- Needed: 50,000 a year, one for each small three-phase fan motor.
- It holds the supply cable to the motor's flange, so that a pull from outside never reaches the electrical joints. No pull force is specified; a test must prove the grip.
- Cable: seven leads in sleeving, 4.8 mm across as a bundle, at 400 V.
- Flange: a flat bed, 8 mm long along the cable, with a half-round groove 4.4 mm across. An M3 thread, 5.3 mm deep, lies 6.2 mm to each side of the groove's axis.
- Room, from the bed and the groove's axis: 4.4 mm upward to the winding's cover; 9.7 mm sideways to the bearing tube and 12.9 mm to the flange's wall.
- It is fitted by hand from above, with the cable already lying in the groove.
- It sits beside a winding of temperature class B (130 °C).

The cable's pull has to end in friction between this saddle and the flange's groove. The saddle's half-round bore is 4.4 mm across, so the 4.8 mm bundle is squeezed all round. A rounded tooth in the middle, 0.2 mm high, bites a little deeper without a sharp edge against the sleeving.

Both ears land flat on the bed. The bore therefore sets the squeeze, not the force on the screwdriver. The ears are 1.5 mm thick, and a 6 mm screw then reaches 4.5 mm into the 5.3 mm thread without touching its bottom.

The arch is also 1.5 mm thick and stands 3.7 mm high, 0.7 mm below the winding's cover. At 19 mm long, the clamp stops 0.2 mm short of the bearing tube.

I injection-mould it in PBT-GF30 V0, which is stiff when warm and flame-retardant beside live leads. Bore and tooth open toward the underside, so a plain two-part mould releases them.

CAD program (OpenSCAD, mm):

```openscad
// Cable clamp. A saddle that squeezes sleeving and leads into the flange's groove; a tooth bites in its middle.

$fn = 96;

SCREW_D = 3;
CLAMP_SCREWS = 12.4;
CLAMP_L = 19;
CLAMP_W = 8;
CLAMP_T = 1.5;
CLAMP_BORE = 4.4;
CLAMP_TOOTH = 0.2;

CORNER_R = 2;
TOOTH_R = 2;
DRAFT = tan(1);  // 1 degree on the outside and in the screw holes
eps = 0.01;

// Rounded block that narrows towards the top
module block() {
    hull()
        for (x = [-1, 1], y = [-1, 1])
            translate([x * (CLAMP_L / 2 - CORNER_R), y * (CLAMP_W / 2 - CORNER_R), 0])
                cylinder(h = CLAMP_BORE, r1 = CORNER_R, r2 = CORNER_R - CLAMP_BORE * DRAFT);
}

// Screw holes that widen towards the top
module screw_holes() {
    r = SCREW_D / 2 + 0.2;
    for (x = [-1, 1])
        translate([x * CLAMP_SCREWS / 2, 0, -eps])
            cylinder(h = CLAMP_BORE + 2 * eps,
                     r1 = r - eps * DRAFT,
                     r2 = r + (CLAMP_BORE + eps) * DRAFT);
}

// Flat ears with the round saddle between them
module saddle() {
    rotate([90, 0, 0])
        linear_extrude(height = 2 * CLAMP_W, center = true)
            union() {
                square([CLAMP_L + 2, 2 * CLAMP_T], center = true);
                circle(r = CLAMP_BORE / 2 + CLAMP_T);
            }
}

// Cable bore along y, with a groove that leaves the tooth
module bore() {
    rotate([90, 0, 0])
        rotate_extrude()
            difference() {
                translate([0, -(CLAMP_W + 2) / 2])
                    square([CLAMP_BORE / 2, CLAMP_W + 2]);
                translate([CLAMP_BORE / 2 - CLAMP_TOOTH + TOOTH_R, 0])
                    circle(r = TOOTH_R);
            }
}

module clamp() {
    difference() {
        intersection() {
            block();
            saddle();
        }
        screw_holes();
        bore();
    }
}

clamp();
```
